Each of a crawler's two drums turns at its front end on a fixed stub, which is the part wanted here. Distances run from the inner face of the bracket that holds it.

- Bracket: 12 mm thick, with a 12.1 mm hole.
- In the drum: two 20 x 35 x 7 lip seals from 4.5 to 18.5 mm, then a 20 x 32 x 7 ball bearing to 25.5 mm, and the closed end of their hub at 34 mm. All of them must be free to shift 4 mm either way as the plastic drum grows.
- Outside the bracket a domed cap covers the end. Its hollow is 26 mm wide and 10.5 mm deep, and a central M5 screw holding it reaches to 4 mm from the bracket's outer face.
- Radial load: 330 N, the crawler's weight on one nose, doubled for bumps.
- 167 rpm, in silt and sewage.
- Quantity: 240 a year.

The seal lips run on this part in dirty water, so it is turned from 304 stainless. They rub on the axle itself, and a worn one is simply replaced.

The running surface is 19.98 mm, a sliding fit in the bearing, and goes on 2 mm behind it, so that at the end of its 4 mm of travel about 2 mm of the bearing's 7 overhang. The tip tapers to 18 mm over 2.5 mm to lead the lips on, at 22 degrees to the axis and with its edges rounded to 0.5 mm. A taper of only 1 mm, to 18.5 mm, would leave just 0.5 mm of the bearing overhanging, but at 36.5 degrees it is steeper than the 15 to 30 that shaft seals ask for, and can nick them. The longer taper's length comes off the running surface, since with the drum fully toward the bracket the hub's closed end comes right up to the tip. A blind 14 mm bore runs in from the tip.

At the bracket the diameter drops to 12 mm. The shoulder seats on the inner face, and a thin M12 nut pulls it tight from outside. With the bearing fully back the load acts 26 mm out. Even without the clamped shoulder's help, the thread's 9.4 mm undercut inside the bracket would see 330 x 37.5 / 81.5 = 152 MPa, three quarters of yield.

The thread ends 10 mm beyond the bracket, just inside the cap's hollow, and is tapped M5 for the cap's screw.

CAD program (CadQuery, mm):

```python
"""Front axle. Bearing and seals slide 4 each way on it, for the drum's tolerance and its growth with heat.
It lies along z: the bracket's inner face is at z = 327, and the drum lies toward smaller z."""

import cadquery as cq

PITCH = {2: 0.4, 2.5: 0.45, 3: 0.5, 4: 0.7, 5: 0.8, 6: 1, 8: 1.25, 12: 1.75}
NOSE_BEARING = 301.5
BRACKET_T = 12
FRONT_BRACKET_X = 327


def turned(profile):
    """Revolves (diameter, length) corners."""
    return cq.Workplane("XZ").polyline([(d / 2, z) for d, z in profile]).close().revolve(360, (0, 0), (0, 1))


def tap(body, top, m, grip):
    """A blind thread for a screw that enters by grip."""
    thread = top.circle(m / 2).extrude(-round(grip + 1.5 * PITCH[m], 1))
    core = top.circle((m - PITCH[m]) / 2).extrude(-round(grip + 3 * PITCH[m] + 0.3, 1))
    return body.cut(thread).cut(core)


tip, end = NOSE_BEARING - 4.5, FRONT_BRACKET_X + BRACKET_T + 10
p = turned([(0, 320), (14, 320), (14, tip), (18, tip), (19.98, tip + 2.5), (19.98, FRONT_BRACKET_X), (12, FRONT_BRACKET_X), (12, 335.5), (9.4, 335.5), (9.4, 338.5), (12, 338.5), (12, end - 1), (10, end), (0, end)])
p = (
    p.edges("%CIRCLE")
    .filter(lambda e: e.Center().z < tip + 3 and e.radius() > 8)
    .fillet(0.5)  # both edges of the taper that leads the seals on
)
p = tap(p, cq.Workplane("XY", origin=(0, 0, end)), 5, 7)

result = p
```
